Several loose things at the tail of a small drone need one home. Datum: craft centre on the bottom plate's upper face, tail towards +y, millimetres.

Two round posts, 3.5 across, stand at (±5.5, 26.7). The bottom plate ends at y = 29.5, and a top plate lies 8 above it as far as y = 29.9. Hold these:

- a capacitor, 5 across and 7 long, lying along y, its wires forward
- an antenna sleeve, 2 across and 11 long, lying across the craft behind the plates, with its 0.8 lead coming from the front
- two battery leads, 2.4 across, and a 1.1 coax, all leaving rearwards

Pilots tug the battery plug after every flight, and the craft crashes often. 200 a year. Our printer won't run rubbery plastics.

One moulded TPU block can grip posts, capacitor and antenna sleeve by its own stretch, so their seats are 0.2 mm under size.

Two rings with 3.3 bores slide down the posts. Between them a round bay takes the capacitor from the front. The block is only 5.4 high and would leave 0.3 mm of wall above and below the bay, so I open it there with 2.4 mm slots.

The height comes from the gap: 5.4 plus a 2.4 lead is 7.8, just under the top plate. The flat top, 7.2 wide, takes both leads and the coax side by side.

The block runs back to y = 35, past the plate's end. A cable tie can pass right round it there and clamp the leads, so the tug goes into the posts and not into solder joints. The antenna sleeve snaps in from behind through a 1.3 mm mouth, and its lead lies in a groove underneath.

CAD program (CadQuery, mm):

```python
"""Tail holder. Rings that grip the rear standoffs, a bay for the capacitor, a bed for the leads and a clip for the dipole; z = 0 on the bottom plate."""

import cadquery as cq

PLATE_Z = 2.5
PLATE_T = 2.5
DECK = PLATE_Z + PLATE_T                    # upper face of the bottom plate
FRONT_POST, REAR_POST = (8, -19.5), (5.5, 26.7)
POSTS = [(side * x, y) for x, y in (FRONT_POST, REAR_POST) for side in (-1, 1)]
POST_D = 3.5
PLAY = 0.4                                  # across a clearance hole in TPU
GRIP = 0.2                                  # across a TPU seat, which stretches by so much
HOLDER_RING_D, HOLDER_RING_H, HOLDER_HALF, HOLDER_H = 5.7, 3.6, 3.6, 5.4
HOLDER_FRONT, HOLDER_STEP, HOLDER_BACK = 24.5, 32, 35
CAPACITOR_D = 5
CAPACITOR_L = 7
CAPACITOR_Y = 22.5
CAPACITOR_Z = DECK + HOLDER_H / 2
BAY_SLOT = 2.4                              # above and below the can, where no wall has room
DIPOLE_Y = 33.2
DIPOLE_Z = 7
DIPOLE_HUB_D = 2
CLIP_MOUTH = 1.3                            # its lips close behind the dipole's sleeve
FEED_X, FEED_D = 1.8, 0.8


def dipole_clip():
    """The room for the dipole's sleeve: a round seat behind a narrow mouth with a lead-in."""
    reach, neck, lead_in = HOLDER_BACK - DIPOLE_Y, CLIP_MOUTH / 2, DIPOLE_HUB_D / 2 + 0.05
    section = cq.Workplane("YZ", origin=(0, DIPOLE_Y, DIPOLE_Z - DECK))
    seat = section.circle((DIPOLE_HUB_D - GRIP) / 2).extrude(HOLDER_HALF, both=True)
    mouth = (
        section
        .polyline([(0, -neck), (reach - 0.7, -neck), (reach, -lead_in), (reach, lead_in), (reach - 0.7, neck), (0, neck)])
        .close()
        .extrude(HOLDER_HALF, both=True)
    )
    return seat.union(mouth)


def capacitor_bay():
    """A round seat for the can, open to the front."""
    section = cq.Workplane("XZ", origin=(0, CAPACITOR_Y + CAPACITOR_L, CAPACITOR_Z - DECK))
    seat = section.circle((CAPACITOR_D - GRIP) / 2).extrude(CAPACITOR_L)
    slot = section.rect(BAY_SLOT, HOLDER_H).extrude(CAPACITOR_L)
    return seat.union(slot)


# TPU 95A, moulded where the printer takes no TPU
rings = cq.Workplane("XY").pushPoints(POSTS[2:]).circle(HOLDER_RING_D / 2).extrude(HOLDER_RING_H)
body = (
    cq.Workplane("YZ")
    .polyline([(HOLDER_FRONT, 0), (HOLDER_BACK, 0), (HOLDER_BACK, 2 * (DIPOLE_Z - DECK)), (HOLDER_STEP, HOLDER_H), (HOLDER_FRONT, HOLDER_H)])
    .close()
    .extrude(HOLDER_HALF, both=True)
)
post_holes = cq.Workplane("XY").pushPoints(POSTS[2:]).circle((POST_D - GRIP) / 2).extrude(HOLDER_H)
# the dipole's lead runs in a groove, which the cable tie closes
groove = (
    cq.Workplane("XY")
    .box(FEED_D + PLAY, DIPOLE_Y - HOLDER_FRONT, DIPOLE_Z - DECK - 0.5, centered=(True, False, False))
    .translate((FEED_X, HOLDER_FRONT, 0))
)
holder = (
    body.union(rings)
    .cut(post_holes)
    .cut(capacitor_bay())
    .cut(dipole_clip())
    .cut(groove)
)

result = holder
```
